A door lever's zinc spigot, Ø16, has to turn in a zinc base without wearing it or squeaking. Design the bearing between them.

The base has a plain bore of Ø17.8. Measured from the door face, it is free for you from 8.9 mm, where a spring begins, to 13 mm, where the hub ends in a flat face of Ø20.2. The lever's collar, Ø19.4, runs at 13.7 mm and is drawn lightly toward the door, so it needs something to bear on.

The lever swings about 42 degrees, 100,000 times in its life. A hard pull on the grip puts some 260 N sideways on the bearing. It lives indoors, where humidity comes and goes, and it is fitted by hand from the front with no press. Quantity: 200,000 a year.

PA6 runs quietly on zinc and is cheap to mould. Its drawback is that it swells and shrinks, so the bush is slit along one side by 1.2 mm. When swollen, it can close by more than 0.3 mm in diameter to enter its seat by hand, and then presses against the bore. Body and bore are both 17.8 mm, so a shrunken bush sits slightly loose, held in by the collar.

The body is 17.8 mm outside and 16.2 mm inside, a wall of 0.8 mm, with 0.2 mm of running play on the spigot. It is only 4.1 mm long, as the spring leaves no more room. Spread evenly, 260 N over 16 x 4.1 mm is about 4 MPa. A tilting lever loads the edge more, so this wants a pull test.

The flange, 20.2 mm across and 0.7 mm thick, fills the space between hub and collar and takes the thrust. Lead-ins of 0.3 mm help the bush into the base and the spigot into the bush.

The model, in FreeCAD:

```python
"""Bush."""

import FreeCAD as App
import Part
from FreeCAD import Vector

LEAD_IN = 0.3  # chamfers at the foot of the body and the mouth of the bore
COVER_H = 13
SEAT_D = 17.8
FLANGE_D, FLANGE_T = 20.2, 0.7  # the dark band between hub and collar
BUSH_BORE = 16.2
BUSH_SLIT = 1.2  # the bush closes by up to 0.35 to enter its seat, however the nylon shrinks or swells
COLLAR_Z = COVER_H + FLANGE_T
SPIGOT_END = 0.4
GROOVE_LAND = 1.2
CLIP_T = 1
WASHER_H = 0.5
PLATE_T = 2
CLIP_Z = SPIGOT_END + GROOVE_LAND
PLATE_Z = CLIP_Z + CLIP_T + WASHER_H
LEDGE_Z = PLATE_Z + PLATE_T
WIRE_W = 3.5
ROOM_Z = LEDGE_Z + WIRE_W + 0.3

slit = Part.makeBox(
    FLANGE_D, BUSH_SLIT, 2 * COVER_H, Vector(-FLANGE_D, -BUSH_SLIT / 2, 0)
)

foot = Part.makeCone(SEAT_D / 2 - LEAD_IN, SEAT_D / 2, LEAD_IN, Vector(0, 0, ROOM_Z))
body = Part.makeCylinder(
    SEAT_D / 2, COVER_H - ROOM_Z - LEAD_IN, Vector(0, 0, ROOM_Z + LEAD_IN)
)
flange = Part.makeCylinder(FLANGE_D / 2, FLANGE_T, Vector(0, 0, COVER_H))

bore = Part.makeCylinder(BUSH_BORE / 2, 2 * COVER_H)
mouth = Part.makeCone(
    BUSH_BORE / 2, BUSH_BORE / 2 + LEAD_IN, LEAD_IN, Vector(0, 0, COLLAR_Z - LEAD_IN)
)

result = foot.multiFuse([body, flange]).cut(bore).cut(mouth).cut(slit).removeSplitter()
Part.show(result)
```
